Cover for the back of a robot hand, 500 a year, indoors, open to knocks. Datum: centre of the wrist's end face; x to the thumb, y to the back, z to the fingertips.

- It starts at z 11.6 and meets the palm's cover at y 5.2. Toward the thumb, where that cover is open, it supports the edge of a 1 mm bonded pad.
- Frame faces at y 8.2 take it at (x, z) = (±15.6, 65) and (±13, 17.5). M1.6 screws come from the palm side and reach y 11.2.
- Four knuckle housings, 10.8 wide, reach 10.6 behind their axes. Index, middle, ring, little: (26.4, 5.1, 84.8), (8.8, 6, 89), (−9, 6.9, 88.3), (−26.7, 5.9, 84.1). Turned about z −8, −2, 3, 10°; then about y 6.9, 2.7, −2.1, −7.2°; then about x −4, −1.8, −6.2, −4.7°.
- In the outer two frames, 12 mm motors lie at y 5.5, z −24.5 to −42.5.
- Finger segments, up to 15 wide, turn on the housings' axes from 2° behind straight to 80° toward the palm. A straight finger's frame is its housing's, turned 10° more about x; in it the segment's lower edge behind the axis runs through (y, z) = (3.4, −3.8), (4.5, −0.2) and (10, 2.9), and the cover ends short of it.
- Room: 80 wide, to y 23.

A visible cover that takes knocks, at 500 a year, suits milling from 6061-T6 and anodising; a casting die would not pay. The inside is sunk into the block first. The block's two sides then carry the shell while its outside is cut.

The general wall is 1.2 mm. Four bosses, 3.8 mm across, stand on the frame's faces, and the screws engage 3 mm of thread in them. The two at the heel are drawn out sideways into the wall.

The outer motors come close to the skin, so troughs of 6.2 mm radius leave 0.2 mm round them. Each knuckle housing has 0.3 mm on either side, in a pocket that opens toward the parting without undercut. The little finger's pocket comes close to the skin: under a plain outside, only about 0.4 mm of wall would be left at its outer corner, near (x, z) = (−31.5, 75.6), which is too weak for a cover that takes knocks. So the outside is raised by 0.9 mm over that pocket, up to the finger's root, and blended into the skin round it, which brings the wall there to about 1.2 mm. The rise begins at y 10, so the cover still meets the palm's cover flush.

Between the finger roots the gaps are 2.1 mm wide, to suit a 2 mm cutter. On the thumb's side a ledge about 2.4 mm wide runs under the soft pad's edge and gives it a bonding face.

CAD program (CadQuery, mm):

```python
"""Back shell. Back of the hand. Its four bosses are screwed to the frame from the palm side."""

import math
import cadquery as cq

FAR = 60  # reaches through any piece
PITCH = {1.6: 0.35, 2: 0.4, 2.5: 0.45, 9: 0.5}  # of each thread, by its diameter
WORM_Y = 5.5
WORM_COLLAR_Z = -5
THRUST_W = 3.5
THRUST_Z = WORM_COLLAR_Z - THRUST_W
MOTOR_D = 12
MOTOR_L = 18
GEARHEAD_L = 16
MOTOR_GAP = 0.2  # round the gearmotor
MOTOR_FRONT = THRUST_Z - GEARHEAD_L
MOTOR_END = MOTOR_FRONT - MOTOR_L
FINGERS = {  # at, turn, fan, lean, inner, outer
    "Index": ((26.4, 5.1, 84.8), -8, 6.9, 6, 28.5, 33.3),
    "Middle": ((8.8, 6, 89), -2, 2.7, 8.2, 34, 36.7),
    "Ring": ((-9, 6.9, 88.3), 3, -2.1, 3.8, 30.5, 33.9),
    "Little": ((-26.7, 5.9, 84.1), 10, -7.2, 5.3, 25.5, 28.2),
}
DRIVE_TILT = 10  # between the straight finger and its motor
HOUSING_HALF = 5.4
KNUCKLE_CHEEK_R = 3.8
THENAR = (12, 45, 10, 11, 3.8)  # swell of the palm at the thumb's root: x, z, width, height, rise
LITTLE_RISE = (-27, -17, 10, 64, 0.9)  # of the skin over the little finger's pocket, to keep its wall: middle in x; x, y and z where it begins; rise
RING_Z = 10.6
RING_H = 1
PALM_Z = RING_Z + RING_H
PALM_ROWS = [
    (10, -18.3, 18.3, 0, -18.4, -18.4, -18.4, 18.4, 18.4, 2, 2, 0, 0, 3),
    (12, -18.6, 18.6, 0, -18.5, -18.5, -18.5, 18.5, 18.5, 2, 2, 0, 0, 3),
    (18, -23, 22, 1, -16, -18.3, -19.5, 18.5, 18.5, 2.05, 2.15, 0, 0, 3),
    (26, -27.6, 25.5, 2.5, -11.5, -16.4, -19.5, 18.3, 18.3, 2.2, 2.35, 0, 0, 3),
    (34, -30.5, 28.6, 3.5, -9, -14, -17.5, 18.2, 18.2, 2.5, 2.55, 0, 0, 3),
    (42, -32.4, 31.3, 4.3, -7.6, -11.4, -14.5, 18, 18.2, 2.9, 2.8, 0, 0, 3),
    (50, -33.8, 33, 4.8, -7, -9.2, -11, 17.9, 18.7, 3.3, 3.1, 0, 0.15, 3),
    (58, -34.6, 33.8, 5, -6.6, -8, -8.7, 18.1, 19.3, 3.7, 3.6, 0, 0.8, 2.8),
    (66, -34.8, 34.1, 5, -6.3, -7.1, -7.3, 18.5, 19.9, 4.1, 4.2, 0, 1.9, 2.5),
    (72, -34.5, 34.1, 5, -5.8, -6.5, -6.5, 18.6, 20.1, 4.5, 4.6, 0.3, 3.2, 2.1),
    (76, -34.4, 34, 5, -5.1, -5.6, -5.9, 18.1, 20.1, 5.2, 5.1, 1.6, 5, 1.8),
    (80, -34.6, 34.2, 5, -4.2, -4.5, -5.1, 17.3, 19.6, 5.8, 5.6, 3.6, 6.5, 1.6),
    (84, -34.9, 34.5, 5, -3.2, -3.4, -3.9, 16.1, 18.7, 5.8, 6, 4, 6.5, 1.6),
    (88, -35.2, 34.8, 5, -2.2, -2.4, -2.7, 14.4, 17.3, 5.8, 6, 3.6, 5.5, 1.6),
    (94, -35.4, 35, 5, -1.4, -1.4, -1.4, 12, 14.6, 5.8, 6, 3, 4.2, 1.6),
]
VALLEYS = [(-17.2, 2.1, 77.7), (0, 2.1, 80.5), (17.2, 2.1, 78.3)]  # x, width and bottom of each gap; they take a 2 mm cutter
PARTING_Y = 5.2
SHELL_WALL = 1.2
PAD_T = 1
ROOM_TOP = 72.5
PAD_THUMB_EDGE = [(-1.5, 10), (1.5, 13), (6, 20), (9.6, 32), (11, 45), (9.3, 54), (PARTING_Y, 60.5)]  # y, z
PAD_LIP_W, PAD_LIP_INSIDE = 2.4, [(17.8, 15.4), (20, 19), (22, 25), (24.3, 32), (27.1, 40), (29.2, 47), (31.1, 53), (31.7, 56.7)]  # lip of the back shell under that edge: x, z
FRAME_BACK = 8.2
BEAM_Z = 62
RIB_X = 15.6
HEEL_SCREW_Z = 17.5
BACK_SCREWS = [(-RIB_X, 65), (RIB_X, 65), (-13, HEEL_SCREW_Z), (13, HEEL_SCREW_Z)]
BACK_BOSS_D = 3.8
SHELL_THREAD_L = 3.6


def outline(work, points):
    """Draws a closed wire through corners (u, v), or (u, v, radius) where they are rounded."""
    corners = []
    for before, point, after in zip(points[-1:] + points[:-1], points, points[1:] + points[:1]):
        at, radius = cq.Vector(*point[:2]), point[2] if len(point) > 2 else 0
        if not radius:
            corners.append((at,))
            continue
        back, on = (cq.Vector(*before[:2]) - at).normalized(), (cq.Vector(*after[:2]) - at).normalized()
        half = math.acos(max(-1, min(1, back.dot(on)))) / 2
        reach = radius / math.tan(half)
        corners.append((at + back * reach, at + (back + on).normalized() * (radius / math.sin(half) - radius), at + on * reach))
    work = work.moveTo(corners[0][-1].x, corners[0][-1].y)
    for corner in corners[1:] + corners[:1]:
        work = work.lineTo(corner[0].x, corner[0].y)
        if len(corner) == 3:
            work = work.threePointArc(corner[1], corner[2])
    return work.close()


def curved(work, curve, corners):
    """Draws a closed wire that runs along a spline and comes back over corners."""
    work = work.spline(curve)
    for u, v in corners:
        work = work.lineTo(u, v)
    return work.close()


def rect(work, u0, u1, v0, v1, r):
    return outline(work, [(u0, v0, r), (u1, v0, r), (u1, v1, r), (u0, v1, r)])


def side(x=0):
    """Workplane for a sketch in (y, z) at x; it extrudes toward +x."""
    return cq.Workplane("YZ", origin=(x, 0, 0))


def front(y=0):
    """Workplane for a sketch in (x, z) at y; it extrudes toward -y."""
    return cq.Workplane("XZ", origin=(0, y, 0))


def tapped(d, at, depth):
    """A blind tapped hole toward +y, with the thread at its major diameter and the drill's point at its end."""
    drill_r, drilled_depth = (d - PITCH[d]) / 2, depth + 2 * PITCH[d]
    tip = drilled_depth + drill_r / math.tan(math.radians(70))
    profile = [(0, 0), (d / 2, 0), (d / 2, depth), (drill_r, depth), (drill_r, drilled_depth), (0, tip)]
    return cq.Workplane("XY", origin=at).polyline(profile).close().revolve(360, (0, 0, 0), (0, 1, 0))


def totals(steps):
    """Running totals of steps, from 0."""
    out = [0]
    for step in steps:
        out.append(out[-1] + step)
    return out


def even(rows, count, sizes):
    """Rows at even steps, on curves that pass through the given ones and never overshoot them."""
    steps = [math.hypot(b[0] - a[0], max(abs(v - u) for u, v in zip(a[1:sizes], b[1:sizes]))) for a, b in zip(rows, rows[1:])]
    rates = [[(v - u) / h for u, v in zip(a, b)] for a, b, h in zip(rows, rows[1:], steps)]
    slopes = [rates[0], *([2 * p * q / (p + q) if p * q > 0 else 0 for p, q in zip(a, b)] for a, b in zip(rates, rates[1:])), rates[-1]]
    starts, out = totals(steps), []
    for i in range(count):
        s = i * starts[-1] / (count - 1)
        k = min(sum(start <= s for start in starts), len(steps)) - 1
        t, h = (s - starts[k]) / steps[k], steps[k]
        out.append([(1 + 2 * t) * (1 - t) ** 2 * a + t * (1 - t) ** 2 * h * p + t * t * (3 - 2 * t) * b + t * t * (t - 1) * h * q for a, b, p, q in zip(rows[k], rows[k + 1], slopes[k], slopes[k + 1])])
    return out


def spaced(points, count):
    """So many steps of one length along a chain of points."""
    run, out = totals(math.dist(a, b) for a, b in zip(points, points[1:])), []
    for s in (run[-1] * k / count for k in range(count + 1)):
        i = min(sum(start <= s for start in run), len(points) - 1) - 1
        out.append(tuple(a + (b - a) * (s - run[i]) / (run[i + 1] - run[i]) for a, b in zip(points[i], points[i + 1])))
    return out


def oval(x0, x1, y0, y1, mid, full_front, full_back, count):
    """Points round a section, from the middle of its front. Fullness 2 is an ellipse, 6 nearly a rectangle."""
    fine = []
    for t in (math.pi * (k / 360 - 0.5) for k in range(721)):
        c, s = math.cos(t), math.sin(t)
        n, high = (full_back, y1 - mid) if s > 0 else (full_front, mid - y0)
        r = (abs(c) ** n + abs(s) ** n) ** (-1 / n)
        fine.append(((x0 + x1) / 2 + (x1 - x0) / 2 * r * c, mid + high * r * s))
    return spaced(fine, count)[:-1]


def lofted(rings):
    """A solid through closed rings of points."""
    wires = []
    for ring in rings:
        edge = cq.Edge.makeSpline([cq.Vector(*p) for p in ring], periodic=True, parameters=list(range(len(ring) + 1)))
        wires.append(cq.Wire.assembleEdges([edge]))
    return cq.Workplane(obj=cq.Solid.makeLoft(wires))


def inset(rings, wall):
    """Level rings moved inward by one wall thickness, measured square to the skin."""
    out = []
    for k, ring in enumerate(rings):
        below, above, moved = rings[max(k - 1, 0)], rings[min(k + 1, len(rings) - 1)], []
        for i, p in enumerate(ring):
            along = cq.Vector(*ring[(i + 1) % len(ring)]) - cq.Vector(*ring[i - 1])
            inward, rise = cq.Vector(-along.y, along.x).normalized(), cq.Vector(*above[i]) - cq.Vector(*below[i])
            moved.append((cq.Vector(*p) + inward * (wall * math.hypot(1, rise.dot(inward) / rise.z))).toTuple())
        out.append(moved)
    return out


def knuckle_frame(name):
    at, turn, fan, lean, *_ = FINGERS[name]
    return (
        cq.Location(at)
        * cq.Location((0, 0, 0), (0, 0, 1), turn)
        * cq.Location((0, 0, 0), (0, 1, 0), fan)
        * cq.Location((0, 0, 0), (1, 0, 0), lean)
    )


def drive_frame(name):
    return knuckle_frame(name) * cq.Location((0, 0, 0), (1, 0, 0), -DRIVE_TILT)


def motor_room():
    """Trough round a motor, in the drive's frame, with ends that a ball mill leaves"""
    r, low, high = MOTOR_D / 2 + MOTOR_GAP, MOTOR_END - 1, MOTOR_FRONT + 1.5
    return outline(front(WORM_Y), [(0, low), (r, low, 2.1), (r, high, 2.1), (0, high)]).revolve(360, (0, 0, 0), (0, 1, 0))


KNUCKLE_SEAM = [(3.4, -KNUCKLE_CHEEK_R), (4.5, -0.2), (10, 2.9)]  # lower edge of an inner segment behind its pivot: y, z


def ease(t):
    t = max(0, min(1, t))
    return t * t * (3 - 2 * t)


def palm_rings():
    """Level sections of the palm's skin, with its thenar swell, knuckle humps and the valleys between them."""
    rings = []
    for z, x0, x1, mid, left, centre, right, sides, back, full_front, full_back, front_valley, back_valley, wide in even(PALM_ROWS, 32, 3):
        ring = []
        for x, y in oval(x0, x1, centre, back, mid, full_front, full_back, 112):
            valley = sum(math.exp((1.2 - math.hypot(x - at, 1.2)) / wide) for at, *_ in VALLEYS)
            valley -= 0.17 * valley ** 6  # rounds its bottom
            if y > mid:
                y = mid + (y - mid) * (back + (sides - back) * ease((abs(x) - 10) / 14) - back_valley * valley - mid) / (back - mid)
                middle, from_x, from_y, from_z, rise = LITTLE_RISE
                rise *= ease((from_x - x) / 7) * ease((y - from_y) / 5) * ease((z - from_z) / 10)
                away = math.hypot(x - middle, y - mid)
                x, y = x + rise * (x - middle) / away, y + rise * (y - mid) / away
            else:
                y = mid + (y - mid) * (centre + (left - centre) * ease((4 - x) / 30) + (right - centre) * ease((x + 4) / 18) + front_valley * valley - mid) / (centre - mid)
                y -= THENAR[4] * math.exp(-((x - THENAR[0]) / THENAR[2]) ** 2 - ((z - THENAR[1]) / THENAR[3]) ** 2)
            ring.append((x, y, z))
        rings.append(ring)
    return rings


def palm_skin(under=0, top=FAR * 2):
    """The skin, or what lies so far under it."""
    rings = palm_rings()
    if under:
        rings = inset(rings, under)
    return lofted([ring for ring in rings if ring[0][2] < top])


def block(x0, x1, y0, y1, z0, z1):
    return cq.Workplane("XY", origin=(x0, y0, z0)).box(x1 - x0, y1 - y0, z1 - z0, centered=False)


def palm_side():
    """All that lies before the back shell's rim."""
    low = PAD_THUMB_EDGE[0][1]
    rim = curved(side(8), PAD_THUMB_EDGE, [(PARTING_Y, 100), (-FAR, 100), (-FAR, low)]).extrude(FAR)
    return rim.union(block(-FAR, 8, -FAR, PARTING_Y, low, 100))


def knuckle_cuts():
    """What leaves four finger roots at the top of the palm."""
    edges = [-FAR, *(at for at, *_ in VALLEYS), FAR]
    cuts = [rect(front(30), at - w / 2, at + w / 2, z, 100, w / 2 - 0.01).extrude(FAR) for at, w, z in VALLEYS]
    low, bend, high = KNUCKLE_SEAM
    seam = outline(
        side(-15),
        [(-14, -6.8), (-6.6, -4.7, 4), (-1.5, -4.3, 4), (low[0] + 0.5, -4.3, 3.6), (bend[0] + 0.3, bend[1] - 0.2, 2), (2 * high[0] - bend[0] + 0.3, 2 * high[1] - bend[1] - 0.2), (16, 20), (-14, 20)],
    ).extrude(30)
    for name, x0, x1 in zip(reversed(FINGERS), edges, edges[1:]):
        cuts.append(block(x0, x1, -FAR, FAR, 0, 120).intersect(cq.Workplane(obj=seam.val().moved(knuckle_frame(name)))))
    return cuts


def finger_room(name, rows):
    """Room for a knuckle housing in one shell, through rows (z, y). It opens toward the parting without undercut."""
    plane, w, start = cq.Plane(drive_frame(name)), HOUSING_HALF + 0.3, -4
    room = cq.Workplane(plane)
    for z, y in rows:
        shift = (start - y) * plane.xDir.y / plane.yDir.y
        outline(room.workplane(offset=z), [(-w, y, 3.3), (w, y, 3.3), (w + max(shift, 0), start), (min(shift, 0) - w, start)])
    return room.loft(ruled=True)


def boss(d, at, depth, run):
    """A screw boss along y, drawn out in x by run to the nearest wall."""
    x, y, z = at
    return rect(front(y), min(x, x + run) - d / 2, max(x, x + run) + d / 2, z - d / 2, z + d / 2, d / 2 - 0.01).extrude(-depth)


def along_pad_edge(width):
    """All that lies behind a line so far before the palm pad's edge on the thumb's side."""
    return curved(side(8), [(y - width, z) for y, z in PAD_THUMB_EDGE], [(20, PAD_THUMB_EDGE[-1][1]), (20, PAD_THUMB_EDGE[0][1])]).extrude(FAR)


def pad_lip():
    """Ledge under the palm pad's edge on the thumb's side, where the palm shell is open"""
    (_, low), *_, (_, high) = PAD_LIP_INSIDE
    outside = curved(front(20), PAD_LIP_INSIDE, [(40, high), (40, low)]).extrude(FAR)
    return palm_skin(PAD_T, 81).intersect(along_pad_edge(PAD_LIP_W)).intersect(outside)


room = palm_skin(SHELL_WALL, ROOM_TOP + 1)
for x, z in BACK_SCREWS:
    room = room.cut(boss(BACK_BOSS_D, (x, FRAME_BACK, z), 20, x * (z < BEAM_Z)))

shell = (
    palm_skin()
    .cut(palm_side())
    .cut(block(-FAR, FAR, -FAR, FAR, 0, PALM_Z))
    .cut(room)
    .union(pad_lip())
)
for name in ("Index", "Little"):
    shell = shell.cut(cq.Workplane(obj=motor_room().val().moved(drive_frame(name))))
for name in FINGERS:
    shell = shell.cut(finger_room(name, [(-19, 10.9), (-7.2, 10.9), (-4, 10.05), (0, 8.4), (2.2, 8.15), (6, 6.3)]))
for cut in knuckle_cuts():
    shell = shell.cut(cut)
for x, z in BACK_SCREWS:
    shell = shell.cut(tapped(1.6, (x, FRAME_BACK, z), SHELL_THREAD_L))

result = shell
```
